This part is the heated and cooled block of a 96-well thermal cycler. Two Peltier modules under it drive its temperature. Datum: the modules' top face, at the block's centre.

- 96 conical wells at 9 mm pitch, 12 x 8, for 0.2 ml tubes: 5.6 mm at the mouth, 2.6 at the bottom, 10 deep. The mouths lie 12.5 above the datum.
- Cycle between 4 and 99 °C at 1.5 °C/s or faster. The modules give 240 W of electrical power together.
- The modules are 50 x 50, centred at x = ±27.
- Six sprung M3 screws come up from the cold plate at x = -36, 0 and 36, y = ±27. Each pulls with 700 N and reaches 4.75 above the datum.
- A foam seal with an opening of 104.4 x 66 presses up under the block's edge.
- A temperature probe, 2 x 10 mm, enters from below at the centre.
- The plate's skirt hangs round the block, which must stay within 120 x 78.
- A heated lid presses with up to 120 N.
- 300 a year; wiped with 70% alcohol.

Ramp rate decides this block: with 240 W available, every gram costs speed. I mill it from 6061, which conducts well, and hard-anodise it against wear from the plates.

Between the wells, 6.2 mm holes are plunged 11 deep with a flat-ended mill; a drill's point, 1.9 mm long, would pierce the 1.5 mm left below. They bring the block to about 0.14 kg, so 0.14 x 900 = 126 J/K and 240 / 126 = 1.9 °C/s from the electrical power. Left solid there, it would weigh about 0.215 kg and reach only 1.2 °C/s. The walls left between hole and well are 0.46 mm at the mouth and thicken downwards as the cone narrows.

That speed is for heating. Cooling misses the 1.5 °C/s at the cold end: near 4 °C, with the cold plate some 30 °C warmer, the modules pump out at most about half their electrical power, and 120 / 126 = 0.95 °C/s. No block cures that within the brief's 240 W. For 1.5 °C/s it could hold only 120 / 1.5 = 80 J/K and weigh 80 / 900 = 0.089 kg, so the webs between the wells would have to go. The 1.5 mm plate would then take the screws' pull alone. Each pair pulls 1400 N across 54 mm and bends a 36 mm strip of plate with 1400 x 54 / 8 = 9450 N mm; that is 9450 / 13.5 = 700 N/mm², and 6061-T6 yields at about 275.

So the lead engineer must choose before the block is made: allow the modules more than 240 W, or accept 0.95 °C/s near 4 °C. To keep the 1.5 °C/s, stronger 50 x 50 modules must pump 126 x 1.5 = 189 W out of the block there. At half, that takes at least 189 / 0.5 = 378 W of electrical power. The supply must give them that, and their wiring and thermal fuse must stand 378 / 24 = 15.8 A, where the fuse is now rated for 15. The cold plate and its radiator must carry off 189 + 378 = 567 W, not 120 + 240 = 360 W, without the plate getting more than those 30 °C warmer than the block. None of this is in the model yet: it still has the thickness of the 240 W modules and their cold plate.

Seven places stay undrilled. Six give the clamping screws solid metal for their threads, and the one at the centre houses the probe in a 2.1 mm hole.

Below the wells is a continuous plate of 110 x 74 x 1.5 mm. It spreads the modules' heat and laps the foam seal by 2.8 mm at the ends and 4 at the sides. The wells are step-drilled, then finished with a ball mill, so that the tubes touch a smooth cone.

The model, in CadQuery:

```python
"""Thermal block. The datum, the modules' top face, lies at z = 164 (UNDER)."""

import cadquery as cq

SIDES = (-1, 1)
DECK_Z = 172
DECK_T = 8
UNDER = DECK_Z - DECK_T
WELLS = [(9 * i - 49.5, 9 * j - 31.5) for j in range(8) for i in range(12)]  # ANSI/SLAS 96 wells
BLOCK_TOP = 176.5
PELTIER_T = 4
WELL, WELL_POST, RELIEF = (5.6, 2.6, 10), 6.6, 6.2  # mouth, tip and depth of the 17 degree cone for 0.2 ml tubes
BLOCK_SCREWS = [(x, s * 27) for x in (-36, 0, 36) for s in SIDES]
DISC_STACK = 5.25
COLD_TOP, COLD_SIZE = UNDER - PELTIER_T, (140, 118, 16)
COLD_Z = COLD_TOP - COLD_SIZE[2]
PITCH = {2.5: 0.45, 3: 0.5, 4: 0.7, 5: 0.8}
SCREW_D, SCREW_L = 3, 30  # cap screw M3x30


def drill(points, d, top):
    """Holes from the underside up to a height."""
    return cq.Workplane("XY", origin=(0, 0, UNDER)).pushPoints(points).circle(d / 2).extrude(top - UNDER)


mouth, tip, depth = WELL
gaps = [(9 * i, 9 * j) for i in range(-6, 7) for j in range(-4, 5) if (9 * i, 9 * j) not in (*BLOCK_SCREWS, (0, 0))]
floor = BLOCK_TOP - depth - 1
screw_end = COLD_Z - DISC_STACK + SCREW_L
pitch = PITCH[SCREW_D]

plate = (
    cq.Workplane("XY", origin=(0, 0, UNDER))
    .rect(110, 74)
    .extrude(floor - UNDER)
    .edges("|Z")
    .fillet(3)
)

# the reliefs between the wells also take off the corners
reliefs = cq.Workplane("XY", origin=(0, 0, floor)).pushPoints(gaps).circle(RELIEF / 2).extrude(BLOCK_TOP - floor)
posts = (
    cq.Workplane("XY", origin=(0, 0, floor))
    .rect(99 + WELL_POST, 63 + WELL_POST)
    .extrude(BLOCK_TOP - floor)
    .cut(reliefs)
)

cone = cq.Solid.makeCone(tip / 2, mouth / 2, depth)
wells = (
    cq.Workplane("XY", origin=(0, 0, BLOCK_TOP - depth))
    .pushPoints(WELLS)
    .eachpoint(lambda loc: cone.moved(loc), useLocalCoordinates=True)
)

result = (
    plate.union(posts)
    .cut(drill(BLOCK_SCREWS, SCREW_D, screw_end + 1.6 * pitch))
    .cut(drill(BLOCK_SCREWS, SCREW_D - pitch, screw_end + 3.4 * pitch))
    .cut(drill([(0, 0)], 2.1, UNDER + 10.5))  # for the thermistor
    .cut(wells)
)
```
